When a vertical lift overruns upward, something on its carriage must meet a rubber buffer before anything hard touches. That is this part's only job.

It stands on the carriage around an 8 mm guide rod. With the carriage's top as zero, the carriage has a 15 mm H7 bore around the rod, chamfered 0.4 mm at its mouth and free for 8.7 mm down to a ball bush. An M4 cone-point screw comes in from the side at 4 mm depth. The buffer, 14 mm outside and 7.6 inside, grips the rod above; its lower face is 58 mm up with the lift at zero, and contact must come after 4.5 mm of rise.

A coupling that moves along reaches to 10.5 mm from the rod's axis. The worst overrun presses with 750 N. The part must never touch the rod. Air at 45 °C, 200 pieces a year.

Contact after 4.5 mm of rise fixes the length above the carriage at 58 - 4.5 = 53.5 mm. The rest is a plain tube, sawn from 18 mm 6061-T6 bar, faced, turned at one end and drilled through.

At 18 mm outside it reaches past the rim of the 14 mm buffer and stays 1.5 mm clear of the coupling. The 9 mm bore leaves 0.5 mm all round the rod.

A spigot of 14.98 mm, 8 mm long, centres the tube in the carriage and ends 0.7 mm above the bush. The load doesn't pass through it: the shoulder rests on the carriage's top, and 750 N on about 58 mm² there makes 13 MPa.

The screw only has to keep the tube from lifting out. Its point stands in a groove 1.1 mm wide at the middle of the spigot, so the tube can go in at any angle.

The part in CadQuery (millimetres):

```python
"""Stop tube."""

import cadquery as cq

FRAME_H = 324
SLIP = 0.02
EDGE_BREAK = 0.3
HEADROOM = 7.5
BUFFER_GIVE = 3
TRAVEL_UP = HEADROOM - BUFFER_GIVE
BUFFER_L = 12
STOP_TUBE_D, STOP_TUBE_BORE, STOP_SPIGOT_L = 18, 9, 8
CARRIAGE_Z = 145
CARRIAGE_H = 109
CARRIAGE_TOP = CARRIAGE_Z + CARRIAGE_H
STOP_TUBE_L = FRAME_H - BUFFER_L - TRAVEL_UP - CARRIAGE_TOP
BUSH_D = 15
BUSH_GROOVE_D = 14.3
BUSH_GROOVE_W = 1.1


def groove(z, inside, outside, depth):
    return (
        cq.Workplane("XY", origin=(0, 0, z))
        .circle(outside / 2)
        .circle(inside / 2)
        .extrude(-depth)
    )


def bush_groove(z):
    """A set screw's point stands in it, and holds without squeezing; z is its middle."""
    return groove(z + BUSH_GROOVE_W / 2, BUSH_GROOVE_D, BUSH_D + 1, BUSH_GROOVE_W)


stop = (
    cq.Workplane("XY")
    .circle(STOP_TUBE_D / 2)
    .extrude(STOP_TUBE_L)
    .faces("<Z")
    .workplane()
    .circle((BUSH_D - SLIP) / 2)
    .extrude(STOP_SPIGOT_L)
    .faces("<Z")
    .workplane()
    .hole(STOP_TUBE_BORE)
    .faces("<Z or >Z")
    .edges()
    .chamfer(EDGE_BREAK)
    .cut(bush_groove(-STOP_SPIGOT_L / 2))
)

result = stop
```
